- Upright pivot of a sprung film idler, which it carries on two arms.
- Datum: underside of the lower plate.
- Lower plate: 6 thick. Upper plate: from 555 to 563. Plain plastic bushes in both are bored to suit the shaft; the lower one's flange reaches up to 9.9 and carries the lower arm, and the upper one ends at 561.
- The arms sit at 10 to 13 and at 546 to 549, and must turn with it.
- A washer and an M6 screw under the lower plate stop it rising; it must still turn freely.
- The film loads both arms alike, 6.5 N m in all, but the return spring acts on the upper arm only. The idler, 60 mm out, should stay parallel within 1 mm.
- It swings 30 degrees, slowly and endlessly. 300 a year.

Half the film's torque enters at the lower arm and has to travel up the shaft to the spring. Twist, not strength, therefore sets the diameter. With 3.25 N m over 536 mm, a 12 mm bar twists 0.6 degrees, which moves the idler's lower end 0.65 mm. An 8 mm bar would twist five times as much.

Bright S235 bar is straight and smooth enough to run in plastic bushes as it comes, so it is only sawn to 561.5 mm and tapped M6 at the foot. No shoulder is needed, since the welded arms locate it.

The foot stands 0.5 mm below the lower plate. The screw clamps its washer against the shaft's end and not the plate, and the shaft turns freely. The top ends level with the upper bush. It is zinc plated after welding, with the running ends masked.

The model, in CadQuery:

```python
"""Dancer shaft. A washer under the bottom plate keeps it down.

It is drawn upward from its foot, which lies 0.5 below the brief's datum. BOTTOM_Z and TOP_Z, the undersides of the two plates, are counted from 34 below that datum.
"""

import cadquery as cq

PITCH = {3: 0.5, 4: 0.7, 5: 0.8, 6: 1, 8: 1.25, 10: 1.5}
TAP_DRILL = {3: 2.5, 4: 3.3, 5: 4.2, 6: 5, 8: 6.8, 10: 8.5}
BOTTOM_Z = 34
TOP_Z = 589
DANCER_D = 12
DANCER_Z = BOTTOM_Z - 0.5


def tapped(d, depth):
    """A blind hole: thread to depth, and the tap drill 3 pitches further."""
    thread = cq.Workplane("XY").circle(d / 2).extrude(depth)
    tap_drill = cq.Workplane("XY").circle(TAP_DRILL[d] / 2).extrude(depth + 3 * PITCH[d])
    return thread.union(tap_drill)


shaft = (
    cq.Workplane("XY")
    .circle(DANCER_D / 2)
    .extrude(TOP_Z + 6 - DANCER_Z)
    .cut(tapped(6, 14))
)

result = shaft
```
